Two identical halves, each a plate with a pin, close a bicycle chain without tools and open with pliers; this is the plate. Its datums are its middle and its inner face. At −6.3 mm it holds its own pin for good: 3.70 mm across, widening to 3.94 mm between 0.50 and 0.75 mm out. That pin's 3.60 mm running length is pushed through first, from outside. At +6.3 mm it must catch and release the other half's pin, which has a 3.0 mm neck and, from 0.50 to 0.80 mm out, a 3.6 mm head. Nothing may stand out beyond 0.80 mm. The chain pulls the two pins apart with 1,250 N per plate, 4,000 N before breaking; unloaded, they can be pushed 4 mm together. Two million plates a year, used in the wet.

The pull always drives the pins apart, so a keyhole with its seat at the outer end locks itself. The head enters through a 3.7 mm hole at +3.1 mm. The neck then slides 3.2 mm outward, within the 4 mm available, and snaps through a 2.96 mm throat into a 3.1 mm seat. A recess 0.25 mm deep and 3.8 mm wide sinks the head.

The fixed pin's hole is 3.65 mm: it passes the 3.60 mm running length and grips the 3.70 mm shank. A funnel takes the widened end.

Metal beside the entry hole decides the outline. The waist is 7.2 mm high, which leaves 2.74 mm² there: 4,000/2.74 = 1,460 MPa. C45 at about 50 HRC bears some 1,670 MPa, so the margin is thin, about 14%. The neck also bears on only 0.5 mm of plate; both need a pull test.

The plate is stamped from 0.75 mm strip, coined, hardened, sized at hole and throat, nickel plated, and within four hours baked at about 200 °C for some 20 hours. Only then is its pin pressed in: without the bake, hydrogen from the plating can crack so hard a plate under the lasting tension of the press fit.

The part in FreeCAD (millimetres):

```python
"""Quick link plate."""

from math import radians, sqrt, tan
import FreeCAD as App
import Part
from FreeCAD import Vector

PITCH = 12.7
INNER_WIDTH = 2.18  # at least
PLATE_T = 0.75  # precision strip, +-0.015
EYE_D = 8.4
BEVEL_DEPTH = 0.3 * PLATE_T
HOLE_D = 3.55
FUNNEL_DEPTH = PLATE_T / 3  # takes the spread end of the pin
FUNNEL_ANGLE = 60  # included angle
FUNNEL_D = HOLE_D + 2 * FUNNEL_DEPTH * tan(radians(FUNNEL_ANGLE / 2))
BARREL_BORE = 3.7
ROLLER_L_TOL = 0.02
ROLLER_L = INNER_WIDTH + ROLLER_L_TOL
PIN_D = HOLE_D + 0.05  # the pin's running length, which passes this plate's hole
PIN_L = 5.6  # the chain's width, at most
PIN_SPAN = PITCH - (BARREL_BORE - PIN_D)
PIN_HOLES = [(-PIN_SPAN / 2, 0), (PIN_SPAN / 2, 0)]
ROLLER_PLAY = 0.05  # each side
SIDE_PLAY = 0.1  # each side, set by the stop of the assembly press
INNER_Z = ROLLER_L / 2 + ROLLER_PLAY + PLATE_T
OUTER_Z = INNER_Z + SIDE_PLAY
QUICK_WAIST_R = 30  # leaves metal beside the keyhole
QUICK_BEVEL = 0.4
SHANK_STEP = 0.1  # the pin is thicker in its own plate, so that its running face passes that hole
QUICK_HOLE_D = HOLE_D + SHANK_STEP
HEAD_T = 0.3
NECK_D = 3
RECESS_DEPTH = OUTER_Z + PLATE_T + HEAD_T - PIN_L / 2  # sinks the head to the chain's width
ENTRY_D = PIN_D + 0.1
RECESS_W = ENTRY_D + 0.1
SEAT_D = NECK_D + 0.1
THROAT_W = NECK_D - 0.04  # the neck snaps through: a push on the pedal shuts the link, pliers open it
LOCK_TRAVEL = 3.2
SEAT = ((PIN_SPAN + NECK_D - SEAT_D) / 2, 0)
ENTRY = (PIN_SPAN / 2 - LOCK_TRAVEL, 0)


def waist_y(waist_r):
    """From a plate's middle to the centre of its waist's arc."""
    return sqrt((waist_r + EYE_D / 2) ** 2 - (PITCH / 2) ** 2)


def bevelled_plate(waist_r, bevel):
    # where the waist's arcs run into the eyes
    x = PITCH / 2 * waist_r / (waist_r + EYE_D / 2)
    y = waist_y(waist_r) * EYE_D / 2 / (waist_r + EYE_D / 2)
    waist = waist_y(waist_r) - waist_r
    end = (PITCH + EYE_D) / 2
    outline = Part.Wire([
        Part.Arc(Vector(-x, y, 0), Vector(0, waist, 0), Vector(x, y, 0)).toShape(),
        Part.Arc(Vector(x, y, 0), Vector(end, 0, 0), Vector(x, -y, 0)).toShape(),
        Part.Arc(Vector(x, -y, 0), Vector(0, -waist, 0), Vector(-x, -y, 0)).toShape(),
        Part.Arc(Vector(-x, -y, 0), Vector(-end, 0, 0), Vector(-x, y, 0)).toShape(),
    ])
    plate = Part.Face(outline).extrude(Vector(0, 0, PLATE_T))
    top_edges = [e for e in plate.Edges if e.CenterOfMass.z > PLATE_T - 1e-4]
    return plate.makeChamfer(BEVEL_DEPTH, bevel, top_edges)


hole_d = QUICK_HOLE_D
throat_w = THROAT_W
track_l = SEAT[0] - ENTRY[0]

pin_x, pin_y = PIN_HOLES[0]
pin_hole = Part.makeCylinder(hole_d / 2, PLATE_T + 2, Vector(pin_x, pin_y, -1))
funnel = Part.makeCone(
    hole_d / 2,
    (FUNNEL_D + SHANK_STEP) / 2,
    FUNNEL_DEPTH,
    Vector(pin_x, pin_y, PLATE_T - FUNNEL_DEPTH),
)

r = RECESS_W / 2
z = PLATE_T - RECESS_DEPTH
recess_outline = Part.Wire([
    Part.LineSegment(Vector(ENTRY[0], -r, z), Vector(SEAT[0], -r, z)).toShape(),
    Part.Arc(Vector(SEAT[0], -r, z), Vector(SEAT[0] + r, 0, z), Vector(SEAT[0], r, z)).toShape(),
    Part.LineSegment(Vector(SEAT[0], r, z), Vector(ENTRY[0], r, z)).toShape(),
    Part.Arc(Vector(ENTRY[0], r, z), Vector(ENTRY[0] - r, 0, z), Vector(ENTRY[0], -r, z)).toShape(),
])
recess = Part.Face(recess_outline).extrude(Vector(0, 0, RECESS_DEPTH + 1))

throat = Part.makeBox(track_l, throat_w, PLATE_T + 2, Vector(ENTRY[0], -throat_w / 2, -1))
entry = Part.makeCylinder(ENTRY_D / 2, PLATE_T + 2, Vector(ENTRY[0], ENTRY[1], -1))
seat = Part.makeCylinder(SEAT_D / 2, PLATE_T + 2, Vector(SEAT[0], SEAT[1], -1))

result = bevelled_plate(QUICK_WAIST_R, QUICK_BEVEL)
for tool in (pin_hole, funnel, recess, throat, entry, seat):
    result = result.cut(tool)
result = result.removeSplitter()
Part.show(result)
```
